Behind the cab of a toy forklift sits an engine cover. Its two side walls are already designed; this part closes the rear and the top between them. The datum is the slot in the deck: x forward from its middle, y up from the deck's upper face.

- Deck: 2.5 mm thick, with a slot 15.9 x 2.4 mm, long side across the vehicle. There is room below.
- Side walls: inner faces 57 mm apart. Their rear edge stands at x = -1.5 up to y = 20, then slopes to x = 9, y = 27.
- The cab's rear edges stand upright at x = 22.5.
- Two trim strips pass overhead. Their undersides are at y = 24.8 at the cab and higher toward the rear. Strips and cab are fitted after this part.
- The part should follow the side walls' slope without standing out past them.
- No load but a child's fingers. It must go in from above, without glue.
- 20,000 a year.

A bent shape with no load suits one strip of 2.5 mm card, die cut and scored in the same stroke and then folded by hand. Three separate panels would need joints at each edge.

The strip rises 18 mm from the deck, slopes forward over 9.5 mm while it climbs 5.3 mm, and runs level to the cab at x = 22.5. The two folds are about 61° and 29°, with a 2.5 mm inside radius. Its rear face lies 0.25 mm inside the side walls' edge. The top comes to 24.55 mm, just under the trim strips.

At 57 mm wide it fills the gap between the walls, which steady it. One 16 mm tab in the middle goes down through the deck and stands 2.5 mm out below. That is the only fastening, so the part drops in from above.

The part in FreeCAD (millimetres):

```python
"""Cover back. The origin is on the ground below the front axle: the slot's middle lies at x = -121.5, the deck's upper face at y = 68."""

import FreeCAD as App
import Part
from FreeCAD import Vector
from math import cos, degrees, atan2, radians, sin, tan


def turned(point, angle, origin=(0, 0)):
    """A point turned about zero, then moved to origin."""
    c, s = cos(radians(angle)), sin(radians(angle))
    return origin[0] + point[0] * c - point[1] * s, origin[1] + point[0] * s + point[1] * c


def at(seat, along, beside=0):
    """The point so far along a seat and so far to its left."""
    return turned((along, beside), seat[2], seat[:2])


T = 2.5  # printed paperboard
PROUD = 2.5  # a tab stands so far out of its slot
TAB_R = 1.2  # lead-in on a tab's corners
FOLD_R = T  # a half-cut fold opens on its outside; it is drawn closed, with this inside radius
FRAME_W = 29.75
TRUCK_DECK = (0, 66.75, 0)
TRUCK_DECK_TOP = TRUCK_DECK[1] + T / 2
COVER_BACK_LINE, COVER_BACK_TAB = [(-121.5, TRUCK_DECK_TOP), (-121.5, 86), (-112, 91.3), (-99, 91.3)], 16


def folded(line, half_width):
    """A board that is folded along its mid-line, half_width to each side of z = 0."""
    runs = [(*a, degrees(atan2(b[1] - a[1], b[0] - a[0]))) for a, b in zip(line, line[1:])]
    faces = []
    for side in (T / 2, -T / 2):
        face = [at(runs[0], 0, side)]
        for before, run in zip(runs, runs[1:]):
            mitre = side * tan(radians(run[2] - before[2]) / 2)
            face.append((*at(run, mitre, side), FOLD_R if mitre > 0 else FOLD_R + T))
        faces.append([*face, at((*line[-1], runs[-1][2]), 0, side)])
    corners = faces[0] + faces[1][::-1]

    points = [Vector(c[0], c[1], -half_width) for c in corners]
    board = Part.Face(Part.makePolygon(points + points[:1])).extrude(Vector(0, 0, 2 * half_width))
    for x, y, *radius in corners:
        if radius:
            fold = [e for e in board.Edges if e.CenterOfMass.distanceToPoint(Vector(x, y, 0)) < 0.01]
            board = board.makeFillet(radius[0], fold)
    return board


def tab(x, top, length):
    """A tab that hangs from top through the deck, with its lower corners rounded."""
    low = top - T - PROUD
    box = Part.makeBox(T, T + PROUD, length, Vector(x - T / 2, low, -length / 2))
    corners = [e for e in box.Edges if abs(e.CenterOfMass.y - low) < 0.01 and abs(e.Length - T) < 0.01]
    return box.makeFillet(TAB_R, corners)


back = folded(COVER_BACK_LINE, FRAME_W - T / 2)
back = back.fuse(tab(COVER_BACK_LINE[0][0], TRUCK_DECK_TOP, COVER_BACK_TAB)).removeSplitter()

result = back
Part.show(result)
```
